This plate ties together the middle stage of a telescopic fork, which a ball nut pushes with up to 1270 N. Take x from the lane's middle, y from the front of two 500 mm bars and z from their tops: the bars have M4 threads at x = ±79.2, y = 6, 36, 188, 288 and 438; the nut's block has four at x = −46 and −10, y = 460 and 476; a gear carrier has two at x = 10.9, y = 252 and 318. The fork slides above at z = 5, with a rack 10 mm wide at x = 23 hanging to z = −5, which three gears below must reach between y = 245 and 325, where their carrier and pins take up x = 5 to 34, and an 8.5 mm screw head at x = 43 hanging to z = 0, which must be caught after moving from y = 488 to 188. Below z = 0 only x = 0 to 53 is free. The bar at x = −79.2 is the datum, the other must align itself; 100 plates a year.

Only 5 mm lies between the bars and the fork, so the plate is 4 mm thick and runs 1 mm clear. The rack's channel, 12 mm wide and 10 mm deep, would cut such a plate in two. A keel from x = 12 to 51 therefore hangs 9 mm lower and leaves a 3 mm floor under the rack.

A pocket from below opens the keel for the gears. The screw head runs in a blind groove 9 mm wide and 5.5 mm deep, whose front end stops the fork.

The datum bar and the gear carrier have countersunk screws, which centre. The other bar and the nut's block have 4.8 mm holes with sunk seats for button heads, 0.4 mm free each way, and are tightened once the stage runs freely. At the front two ears, 13 mm wide, reach the first screws. It is milled from 6061 flat bar from both sides and anodised.

The part in OpenSCAD (millimetres):

```openscad
/* Middle plate. Here the bars' front lies at y = -283, and their tops at z = 32. */

$fn = 96;
eps = 0.01;

FORK_RAIL_SEAT = 0.8;
RAIL_12_TOP = 13;  // miniature size 12
RAIL_12_BLOCK_W = 27;
STAGE_FRONT = -283;
STAGE_L = 500;
STAGE_REAR = STAGE_FRONT + STAGE_L;
STAGE_STROKE = 300;  // each of the two moving stages
FIXED_X = 58;
BAR_T = 9;
RAIL_Z = 18.5;
BAR_STEP = BAR_T - FORK_RAIL_SEAT + RAIL_12_TOP;
MIDDLE_X = FIXED_X + BAR_STEP;
MIDDLE_Z = RAIL_Z + RAIL_12_BLOCK_W / 2;  // the tops of the bars and of the rails' carriages, on which the plate rests
MIDDLE_W = 170;
MIDDLE_T = 4;
MIDDLE_FRONT = -255;
FORK_Z = 37;
KEEL_X = [12, 51];  // the middle plate's keel carries it past the upper rack
KEEL_Z = 23;
CATCH_AT = [43, 205];  // a screw head in a blind groove ends the fork's travel
CATCH_GROOVE = 9;
CATCH_DEPTH = 5.5;
MIDDLE_SCREWS = [-277, -247, -95, 5, 155];
MIDDLE_EAR = 13;
DATUM = -1;
FLOATING = 1;
FLOAT_HOLE = 4.8;
FLOAT_SINK = [9, 2];  // diameter, depth
GEAR_TEETH = 20;  // module 1
GEAR_W = 10;
GEAR_BOSS = 1;
GEAR_X = 23;
GEAR_Y = 22;
GEAR_RISE = 2.5;
RACK_H = 10;
GEAR_STEP = sqrt(pow(GEAR_TEETH, 2) - pow(GEAR_RISE, 2));
CARRIER_L = 80;
CARRIER_T = 12;
CARRIER_PITCH = 66;
CARRIER_X = GEAR_X - GEAR_W / 2 - GEAR_BOSS - 0.1 - CARRIER_T / 2;
CARRIER_Y = GEAR_Y - GEAR_STEP;  // at the middle one of three gears
SPINDLE_X = -28;
NUT_BLOCK_Y = 170;
NUT_BLOCK_L = 30;
NUT_BLOCK_SCREWS = 36;
NUT_BLOCK_ROWS = 16;
CLEAR_M4 = 4.5;  // ISO 273, medium
SIDES = [-1, 1];
MIDDLE_TOP = MIDDLE_Z + MIDDLE_T;
POCKET_R = 4;

module block(x0, x1, y0, y1, z0, z1) {
    translate([x0, y0, z0])
        cube([x1 - x0, y1 - y0, z1 - z0]);
}

// A block with round corners in plan.
module pocket(x0, x1, y0, y1, z0, z1, r = POCKET_R) {
    translate([x0, y0, z0])
        linear_extrude(z1 - z0)
            offset(r = r) offset(delta = -r)
                square([x1 - x0, y1 - y0]);
}

// Through hole for an ISO 10642 head, M4, down from z = 0.
module countersunk(depth, size = 4) {
    translate([0, 0, -depth - eps])
        cylinder(d = CLEAR_M4, h = depth + 2 * eps);
    translate([0, 0, -0.62 * size])
        cylinder(r1 = size / 2, r2 = 1.12 * size + eps, h = 0.62 * size + eps);
}

// Coarse through hole with a sunk seat for an M4 button head, down from z = 0.
module float_hole(depth) {
    translate([0, 0, -depth - eps])
        cylinder(d = FLOAT_HOLE, h = depth + 2 * eps);
    translate([0, 0, -FLOAT_SINK[1]])
        cylinder(d = FLOAT_SINK[0], h = FLOAT_SINK[1] + eps);
}

module gear_pocket() {
    pocket(0, GEAR_X + 12,
           CARRIER_Y - CARRIER_L / 2 - 2, CARRIER_Y + CARRIER_L / 2 + 2,
           KEEL_Z - eps, MIDDLE_Z);
}

module rack_channel() {
    block(GEAR_X - GEAR_W / 2 - 1, GEAR_X + GEAR_W / 2 + 1,
          MIDDLE_FRONT - eps, STAGE_REAR + eps,
          FORK_Z - RACK_H - 1, MIDDLE_TOP + eps);
}

module catch_way() {
    pocket(CATCH_AT[0] - CATCH_GROOVE / 2, CATCH_AT[0] + CATCH_GROOVE / 2,
           CATCH_AT[1] - STAGE_STROKE - CATCH_GROOVE / 2, CATCH_AT[1] + CATCH_GROOVE / 2,
           MIDDLE_TOP - CATCH_DEPTH, MIDDLE_TOP + eps);
}

module ear_gap() {
    pocket(MIDDLE_EAR - MIDDLE_W / 2, MIDDLE_W / 2 - MIDDLE_EAR,
           STAGE_FRONT - 5, MIDDLE_FRONT,
           MIDDLE_Z - eps, MIDDLE_TOP + eps);
}

difference() {
    union() {
        block(-MIDDLE_W / 2, MIDDLE_W / 2, STAGE_FRONT, STAGE_REAR, MIDDLE_Z, MIDDLE_TOP);
        // keel
        block(KEEL_X[0], KEEL_X[1], MIDDLE_FRONT, STAGE_REAR, KEEL_Z, MIDDLE_TOP);
    }

    rack_channel();
    gear_pocket();
    catch_way();
    ear_gap();

    // screws into the bars
    for (y = MIDDLE_SCREWS) {
        translate([DATUM * MIDDLE_X, y, MIDDLE_TOP]) countersunk(MIDDLE_T);
        translate([FLOATING * MIDDLE_X, y, MIDDLE_TOP]) float_hole(MIDDLE_T);
    }

    // screws into the gears' carrier
    for (s = SIDES)
        translate([CARRIER_X, CARRIER_Y + s * CARRIER_PITCH / 2, MIDDLE_TOP])
            countersunk(MIDDLE_T);

    // screws into the nut block
    for (i = SIDES, j = SIDES)
        translate([SPINDLE_X + i * NUT_BLOCK_SCREWS / 2,
                   NUT_BLOCK_Y + NUT_BLOCK_L / 2 + j * NUT_BLOCK_ROWS / 2,
                   MIDDLE_TOP])
            float_hole(MIDDLE_T);
}
```
